The rear end of a plug-in timer: it carries the octal plug and closes the case. Datum: its underside and the plug's axis; z points into the case.

- Plug to IEC 60067: post 8 x 15 mm, key 2.2 mm wide reaching 5.1 mm from the axis, midway between two of eight pins on a 17.45 mm circle. Pins are 2.36 mm with a 3.4 x 0.7 mm collar; their tails are flared at z = 3.
- Case: opening 37 x 47 mm, walls 1.5 mm. Each long side has a central slot 9.6 mm wide from z = 2.2 to 3.8, and two notches 4.4 wide and 1.5 high at ±14.5 mm.
- Circuit board, 1.6 x 43 mm, standing on edge at x = -14.4, from z = 2.3 up.
- Two carrier legs, 8 mm wide, centred at x = -2, standing at z = 2. Barbs at their outer faces span 46.2 mm, with ledges at z = 4.5.
- Unplugging pull 60 N; mains on all pins; V-0.
- Annual need: 100,000.

Eight mains pins in one plate need a stiff V-0 insulator that stands soldering nearby, so this is a PBT-GF30 moulding.

The plate is 36.7 x 46.7 mm, 0.15 mm clear of the case all round, and 2 mm thick with a rim up to 7 mm. The pin seats rise to 3 mm, so each pin is gripped between collar and flare.

Four tabs stop in the case's notches. Two barbs, 9 mm wide, reach 0.55 mm into the case's walls. Each takes half the pull: 30 N over a root of 9 x 1.37 mm is 2.4 MPa in shear.

Windows in the rim, 8.6 mm wide and with their top at z = 4.65, catch the carrier's legs with 0.15 mm of play. Ribs on both faces of the board hold its edges. The post is hollow, which keeps its wall near 1.5 mm and avoids a thick section that would sink.

CAD program (FreeCAD, mm):

```python
"""Plug base."""

from math import cos, radians, sin, tan

import FreeCAD as App
import Part
from FreeCAD import Vector

DRAFT, SHUT_OFF = 0.5, 3
WALL, PLAY, BOARD_T = 1.5, 0.15, 1.6
PIN_D = 2.36
PIN_CIRCLE = 17.45
POST_D, POST_L, KEY_W, KEY_R = 8, 15, 2.2, 5.1
PINS = [(PIN_CIRCLE / 2 * sin(radians(22.5 + 45 * k)), -PIN_CIRCLE / 2 * cos(radians(22.5 + 45 * k))) for k in range(8)]
COLLAR_D = 3.4
COLLAR_T = 0.7
PIN_GRIP = 3
CASE_W = 40
CASE_H = 50
SLOT_W, SLOT_FROM, SLOT_H = 9.6, 2.2, 1.6
NOTCH_PITCH, NOTCH_W, NOTCH_H = 29, 4.4, 1.5
BASE_W, BASE_H = CASE_W - 2 * (WALL + PLAY), CASE_H - 2 * (WALL + PLAY)
BASE_T = 2
BASE_RIM = 7
BARB = 0.7
LEG_X = -2
LEG_FOOT_W = 8
CLIP_H = 2.5
GUIDE_Y = 20
GUIDE_L = 2.4
GUIDE_T = 1.4
MAIN_BOARD_X = -15.2
GUIDES = [(MAIN_BOARD_X + BOARD_T / 2 + side * (BOARD_T + GUIDE_T + 0.2) / 2, end * GUIDE_Y) for side in (-1, 1) for end in (-1, 1)]


def rectangle(w, h, x, y, z):
    """Wire of a rectangle centred on x, y."""
    corners = [(-1, -1), (1, -1), (1, 1), (-1, 1), (-1, -1)]
    return Part.makePolygon([Vector(x + i * w / 2, y + j * h / 2, z) for i, j in corners])


def rounded_rectangle(w, h, r, z):
    """Wire of a rectangle with round corners, centred on the Z axis."""
    corners = [(1, 1, 0), (-1, 1, 90), (-1, -1, 180), (1, -1, 270)]
    arcs = [
        Part.makeCircle(r, Vector(i * (w / 2 - r), j * (h / 2 - r), z), Vector(0, 0, 1), a, a + 90)
        for i, j, a in corners
    ]
    edges = []
    for arc, following in zip(arcs, arcs[1:] + arcs[:1]):
        edges += [arc, Part.makeLine(arc.Vertexes[-1].Point, following.Vertexes[0].Point)]
    return Part.Wire(edges)


def drafted_block(w, h, x, y, z, amount, angle=DRAFT):
    """Block along Z from level z, with sides that lean in as they leave it."""
    lean = abs(amount) * tan(radians(angle))
    start = rectangle(w, h, x, y, z)
    end = rectangle(w - 2 * lean, h - 2 * lean, x, y, z + amount)
    return Part.makeLoft([start, end], True, True)


def drafted_round(r, x, y, z, amount, angle=DRAFT):
    """Round boss along Z from level z, with a side that leans in as it leaves it."""
    lean = abs(amount) * tan(radians(angle))
    return Part.makeCone(r, r - lean, abs(amount), Vector(x, y, z), Vector(0, 0, 1 if amount > 0 else -1))


base = Part.Face(rounded_rectangle(BASE_W, BASE_H, 0.8, 0)).extrude(Vector(0, 0, SLOT_FROM))
lean = (BASE_RIM - SLOT_FROM) * tan(radians(DRAFT))
rim = Part.makeLoft(
    [
        rounded_rectangle(BASE_W, BASE_H, 0.8, SLOT_FROM),
        rounded_rectangle(BASE_W - 2 * lean, BASE_H - 2 * lean, 0.8 - lean, BASE_RIM),
    ],
    True,
    True,
)
base = base.fuse(rim).removeSplitter()
base = base.cut(drafted_block(BASE_W - 2 * WALL + 0.1, BASE_H - 2 * WALL + 0.1, 0, 0, BASE_RIM, BASE_T - BASE_RIM))

# Tabs that stop in the case's notches, barbs that catch in its slots
tab_w, tab_h = CASE_W - 0.2, NOTCH_W - 2 * PLAY
tabs = [
    Part.makeBox(tab_w, tab_h, NOTCH_H, Vector(-tab_w / 2, y - tab_h / 2, 0))
    for y in (-NOTCH_PITCH / 2, NOTCH_PITCH / 2)
]
x, ledge = BASE_W / 2, SLOT_FROM + PLAY
barb_l = SLOT_W - 0.6
profile = [(x - 0.2, ledge), (x + BARB, ledge), (x + BARB, ledge + 0.2), (x - 0.2, ledge + SLOT_H + 0.1), (x - 0.2, ledge)]
barb = Part.Face(Part.makePolygon([Vector(px, -barb_l / 2, pz) for px, pz in profile])).extrude(Vector(0, barb_l, 0))
barbs = [barb, barb.mirror(Vector(0, 0, 0), Vector(1, 0, 0))]
base = base.multiFuse(tabs + barbs).removeSplitter()

# Keyed post, IEC 60067
post = drafted_round(POST_D / 2, 0, 0, 0, -POST_L)
post = post.makeChamfer(0.6, [e for e in post.Edges if abs(e.CenterOfMass.z + POST_L) < 1e-4])
key = drafted_block(KEY_W, KEY_R, 0, -KEY_R / 2, 0, 1 - POST_L)
base = base.multiFuse([post, key]).removeSplitter()
base = base.cut(drafted_round(POST_D / 2 - WALL, 0, 0, BASE_T, -POST_L))

# Seats of the pins
seats = [drafted_round(PIN_D, px, py, BASE_T, PIN_GRIP - BASE_T, SHUT_OFF) for px, py in PINS]
base = base.multiFuse(seats).removeSplitter()
for px, py in PINS:
    base = base.cut(Part.makeCylinder(1.2, PIN_GRIP, Vector(px, py, 0)))
    base = base.cut(Part.makeCylinder(COLLAR_D / 2 + 0.1, COLLAR_T, Vector(px, py, 0)))

# Guides of the main board, windows for the carrier's clips
guides = [drafted_block(GUIDE_T, GUIDE_L + 2, gx, gy, BASE_T, 3) for gx, gy in GUIDES]
guides += [drafted_block(1, GUIDE_L + 2, WALL - x, gy, BASE_T, 3) for gy in (-GUIDE_Y, GUIDE_Y)]
base = base.multiFuse(guides).removeSplitter()
window_w = LEG_FOOT_W + 0.6
for y in (-BASE_H / 2, BASE_H / 2):
    base = base.cut(Part.makeBox(window_w, 4, CLIP_H + PLAY, Vector(LEG_X - window_w / 2, y - 2, BASE_T)))

result = base.removeSplitter()
Part.show(result)
```
